This housing encloses a desktop robot's electronics and carries the whole turning arm on its roof. Datum: turning axis at the foot's top face, x forward, mm.

- Foot 220 x 200; M4 screws come up at (±89.5, ±79.5), 3 mm dowels at (95, 71.5) and (-95, -71.5). Table screws at (±100, ±90) need key room.
- Reducer hung under the roof: flange 84, its top face at z 130, pilot 64, M3 threads on a 74 circle. The shell gets those at 0, 30, 90, 120, 180, 240, 270 and 330° from x; the motor's bracket takes the other four.
- Turntable underside at z 141. Its 8 mm stop pin, at radius 57, reaches down to z 131. With the arm forward it stands at 146° from x, anticlockwise from above; it swings 160° each way, then meets 10 mm buffers. The drive's peak torque presses it there with 404 N. A run-in at 300°/s hits harder: the 1 kg payload alone, stretched out to 476 mm, brings 3.1 J, which takes over 600 N to stop within a buffer's 10 mm, and the arm's own mass comes on top.
- Two motor screws at (86.2, ±24.7) are turned from above.
- A 4 mm gauge pin, put into the roof at (46, -58), sets the arm's zero: the turntable's right side plate touches it when the arm points forward.
- Flush 2 mm plates, each on four M3 screws: 126 x 76 on the -y side, centre z 63.5, screws 118 x 68 apart, with fans; 126 x 86 at the rear, centre z 55.5, screws 118 x 78 apart, with sockets.
- Air outlet and a 64 x 16 hand grip opposite the fans.
- Indoors, IP20. 200 a year.

The reducer needs a true, stiff seat and the walls need many openings, so the shell is milled from one block of 6061 and anodised. It is 200 x 180 mm and 138 mm high, which leaves 3 mm under the turntable.

Walls are 5 mm. The inside corners have a larger radius, 30 against 25 mm outside, which thickens the corners to about 9 mm and makes room for the M4 threads.

The roof is 11 mm where it works: in a ring round the reducer and two crossing ribs 40 mm wide. Over the reducer's flange, which is sunk 3 mm into it, 8 mm are left. Between the ribs it is pocketed to 3.5 mm. The stop groove, 10 mm wide and 8 mm deep, runs in that ring and leaves 3 mm below it. Its ends hold the buffers, so the pin stops 1.5° past each limit. The metal between the two ends, 8.8 mm at its narrowest, takes the blow: even at 5 kN its root of 88 mm² would see 57 MPa in shear, and 6061-T6 yields at about 160.

Both plates lie in 2 mm recesses. A field of 100 holes of 2.6 mm lets the air out and keeps fingers out. Two 4.2 mm roof holes pass the key for the motor screws.

The model, in CadQuery:

```python
"""Base shell. Here z = 0 is the foot's underside, 12 mm below the brief's datum."""

import math
import cadquery as cq


def polar(radius, angle, centre=(0, 0)):
    return centre[0] + radius * math.cos(math.radians(angle)), centre[1] + radius * math.sin(math.radians(angle))


def corners_of(width, height, centre=(0, 0)):
    return [(centre[0] + i * width / 2, centre[1] + j * height / 2) for i in (-1, 1) for j in (-1, 1)]


SLIP = 0.03
LEAD = 0.3
THREAD_PITCH = {2: 0.4, 2.5: 0.45, 3: 0.5, 4: 0.7, 5: 0.8, 6: 1, 8: 1.25, 12: 1}
CORE = {2: 1.6, 2.5: 2.05, 3: 2.5, 4: 3.3, 5: 4.2, 8: 6.8}
CLEAR = {2: 2.4, 2.5: 2.9, 3: 3.4, 4: 4.5, 5: 5.5, 6: 6.6}
GAUGE = 4  # the pin that sets the turning axis, J1, to zero
FOOT = (220, 200, 12)
BASE, BASE_R, BASE_TOP, BASE_EDGE = (200, 180), 25, 150, 3
BASE_WALL, BASE_ROOF, BASE_INNER_R, ROOF_RING, ROOF_SKIN, ROOF_RIB = 5, 8, 30, 11, 3.5, 40
BASE_SCREWS = corners_of(179, 159)
BASE_DOWELS = [(95, 71.5), (-95, -71.5)]
SHEET = 2
FAN_PLATE, FAN_Z, FAN_WINDOW, FAN_PLATE_SCREWS = (126, 76), 75.5, (106, 56), corners_of(118, 68)
PANEL, PANEL_Z, PANEL_WINDOW, PANEL_SCREWS = (126, 86), 67.5, (118, 66), corners_of(118, 78)
GRIP, GRIP_AT = (64, 16), (-6, 116)
VENT_AT, VENT_HOLE, VENT_PITCH, VENT_COUNT = (-50, 43), 2.6, 4.5, 10
KEY_HOLE = 4.2  # over the two screws that clamp the J1 motor
MOTOR_PCD = 70
BELT_PITCH = 3
TEETH = 40
SHORT_BELT = 243
SHORT_SPAN = (SHORT_BELT - TEETH * BELT_PITCH) / 2
J1_FLANGE = 84
J1_PILOT = 64
J1_PCD = 74
J1_SCREWS = [polar(J1_PCD / 2, a) for a in (0, 30, 90, 120, 180, 240, 270, 330)]
J1_CLAMP_SCREWS = [polar(MOTOR_PCD / 2, a, (SHORT_SPAN, 0)) for a in (45, -45)]
J1_GAUGE = (46, -58)
STOP_R = 57
STOP_ANGLE = 146
STOP_GROOVE = 10
STOP_DEPTH = 8
STOP_SWEEP = 170.5
STOP_ENDS = (STOP_ANGLE - STOP_SWEEP, STOP_ANGLE + STOP_SWEEP)


def level(z):
    return cq.Workplane("XY", origin=(0, 0, z))


def oblong(width, height, radius):
    return cq.Sketch().rect(width, height).vertices().fillet(radius)


FAN_WALL = cq.Plane(origin=(0, -BASE[1] / 2, FAN_Z), xDir=(1, 0, 0), normal=(0, -1, 0))
PANEL_WALL = cq.Plane(origin=(-BASE[0] / 2, 0, PANEL_Z), xDir=(0, -1, 0), normal=(-1, 0, 0))
VENT_WALL = cq.Plane(origin=(0, BASE[1] / 2, 0), xDir=(-1, 0, 0), normal=(0, 1, 0))
UNDERSIDE = cq.Plane(origin=(0, 0, FOOT[2]), xDir=(1, 0, 0), normal=(0, 0, -1))  # its y runs along -y

part = (
    level(FOOT[2])
    .rect(*BASE)
    .extrude(BASE_TOP - FOOT[2])
    .edges("|Z")
    .fillet(BASE_R)
    .faces(">Z")
    .edges()
    .fillet(BASE_EDGE)
)
room, ceiling = oblong(BASE[0] - 2 * BASE_WALL, BASE[1] - 2 * BASE_WALL, BASE_INNER_R), BASE_TOP - ROOF_RING
part = part.cut(level(FOOT[2]).placeSketch(room).extrude(ceiling - FOOT[2]))

# the roof is pocketed between two ribs
bay_depth = ROOF_RING - ROOF_SKIN
bays = (
    level(ceiling)
    .placeSketch(room)
    .extrude(bay_depth)
    .cut(level(ceiling).circle(STOP_R + STOP_GROOVE / 2 + 3).extrude(bay_depth))
    .cut(level(ceiling).rect(BASE[0], ROOF_RIB).extrude(bay_depth))
    .cut(level(ceiling).rect(ROOF_RIB, BASE[1]).extrude(bay_depth))
    .edges("|Z")
    .filter(lambda e: min(abs(e.Center().x), abs(e.Center().y)) < ROOF_RIB / 2 + 1)
    .fillet(11)
)
part = part.cut(bays)

# J1 pilot bore with a lead-in at each mouth, and the flange recess below it
pilot, flange = J1_PILOT / 2, J1_FLANGE / 2 + 1
bore = (
    cq.Workplane("XZ", origin=(0, 0, BASE_TOP))
    .polyline([
        (0, 0),
        (pilot + LEAD, 0),
        (pilot, -LEAD),
        (pilot, LEAD - BASE_ROOF),
        (pilot + LEAD, -BASE_ROOF),
        (flange, -BASE_ROOF),
        (flange, -ROOF_RING),
        (0, -ROOF_RING),
    ])
    .close()
    .revolve(360, (0, 0, 0), (0, 1, 0))
)
part = part.cut(bore)

part = (
    part.copyWorkplane(level(BASE_TOP))
    .pushPoints(J1_SCREWS)
    .cboreHole(CLEAR[3], 6.2, 3.4, BASE_ROOF)
    .pushPoints(J1_CLAMP_SCREWS)
    .hole(KEY_HOLE, ROOF_RING)
    .pushPoints([J1_GAUGE])
    .cskHole(GAUGE + SLIP, GAUGE + 2 * LEAD, 90, ROOF_SKIN)
)

# for the J1 stop pin
start, end = STOP_ENDS
inner, outer = STOP_R - STOP_GROOVE / 2, STOP_R + STOP_GROOVE / 2
groove = (
    level(BASE_TOP)
    .moveTo(*polar(outer, start))
    .threePointArc(polar(outer, STOP_ANGLE), polar(outer, end))
    .threePointArc(polar(STOP_GROOVE / 2, end + 90, polar(STOP_R, end)), polar(inner, end))
    .threePointArc(polar(inner, STOP_ANGLE), polar(inner, start))
    .threePointArc(polar(STOP_GROOVE / 2, start - 90, polar(STOP_R, start)), polar(outer, start))
    .close()
    .extrude(-STOP_DEPTH)
)
part = part.cut(groove)

for wall, plate, window, screws in (
    (FAN_WALL, FAN_PLATE, FAN_WINDOW, FAN_PLATE_SCREWS),
    (PANEL_WALL, PANEL, PANEL_WINDOW, PANEL_SCREWS),
):
    part = (
        part.cut(cq.Workplane(wall).placeSketch(oblong(plate[0] + 0.6, plate[1] + 0.6, 3.3)).extrude(-SHEET))
        .cut(cq.Workplane(wall).placeSketch(oblong(*window, 5.5)).extrude(-BASE_WALL - 2))
        .copyWorkplane(cq.Workplane(wall))
        .pushPoints(screws)
        .hole(3, BASE_WALL + 2)
    )

grip = (
    cq.Workplane(VENT_WALL)
    .pushPoints([(-GRIP_AT[0], GRIP_AT[1])])
    .placeSketch(oblong(*GRIP, 4))
    .extrude(-BASE_WALL - 2)
)
part = (
    part.cut(grip)
    .copyWorkplane(cq.Workplane(VENT_WALL))
    .center(-VENT_AT[0], VENT_AT[1])
    .rarray(VENT_PITCH, VENT_PITCH, VENT_COUNT, VENT_COUNT)
    .hole(VENT_HOLE, BASE_WALL + 2)
)

# blind M4 threads, their core holes three pitches deeper, and the dowel holes
part = (
    part.copyWorkplane(cq.Workplane(UNDERSIDE))
    .pushPoints([(x, -y) for x, y in BASE_SCREWS])
    .cboreHole(CORE[4], 4, 12, 12 + 3 * THREAD_PITCH[4])
    .pushPoints([(x, -y) for x, y in BASE_DOWELS])
    .cskHole(3.1, 3.7, 90, 5)
)

result = part
```
